In a ceiling-mounted patient support, a spring works inside a horizontal tube that stands on a vertical end plate. This part keeps the tube's end centred on the plate. Datum: the tube's axis and the plate's inner face.

- Tube: 84 mm bore, 90 mm outside, its end square on the plate.
- Plate: 10 mm thick, with a 9 mm hole on the axis, reached from behind.
- Four tie rods outside the tube draw it against the plate, so this part takes no end load.
- It locates the tube while about 5 kg of spring, tube and pulley hang from the plate.
- Inside the tube, a moving screw head comes within 10 mm of the plate.
- The tube must slip on by hand. Dry indoor air.
- 24 a year.

Locating a tube from inside takes only a short disc. Its diameter is 83.6 mm, 0.2 mm clear of the bore all round, so the tube slips on by hand. A 1 mm chamfer on the free edge leads it in.

The disc is 8 mm thick, which leaves 2 mm to the moving screw head. One M8 x 20 screw from behind the plate, with a 1.6 mm washer under its head, holds it in a tapped hole on the axis. That thread is only one diameter long, so I use mild steel, where 8 mm is enough for a full-strength M8. Aluminium would want a deeper thread than the room allows. The screw reaches 20 - 1.6 - 10 = 8.4 mm past the plate, so its tip stands 0.4 mm out of the disc and leaves 1.6 mm to the moving head. Without the washer the two would touch, so it must not be left out.

It is turned from bar and zinc plated against rust.

The part in build123d (millimetres):

```python
"""Tube spigot."""

import math
from build123d import *

TUBE_D = 90
TUBE_WALL = 3
SPIGOT_L = 8


def outline(*corners):
    """A face from corners (x, y) or (x, y, radius)."""
    points, stops = [Vector(*c[:2]) for c in corners], []
    for k, p in enumerate(points):
        r = corners[k][2] if len(corners[k]) > 2 else 0
        a, b = (points[k - 1] - p).normalized(), (points[(k + 1) % len(points)] - p).normalized()
        half = math.radians(a.get_angle(b)) / 2
        stops.append((p + a * (r / math.tan(half)), p + (a + b).normalized() * (r / math.sin(half) - r), p + b * (r / math.tan(half))) if r else (p,))
    edges = []
    for here, there in zip(stops, stops[1:] + stops[:1]):
        if len(here) == 3:
            edges.append(Edge.make_three_point_arc(*here))
        if (there[0] - here[-1]).length > 1e-6:
            edges.append(Edge.make_line(here[-1], there[0]))
    face = Face(Wire(edges))
    return face if face.normal_at().Z > 0 else -face


def turned(*profile, mode=Mode.ADD):
    """Revolves corners (r, z) about Z."""
    revolve(Plane.XZ * outline(*profile), Axis.Z, mode=mode)


SPIGOT_R = TUBE_D / 2 - TUBE_WALL - 0.2

with BuildPart() as p:
    turned((4, 0), (SPIGOT_R, 0), (SPIGOT_R, SPIGOT_L - 1), (SPIGOT_R - 1, SPIGOT_L), (4, SPIGOT_L))

result = p.part
```
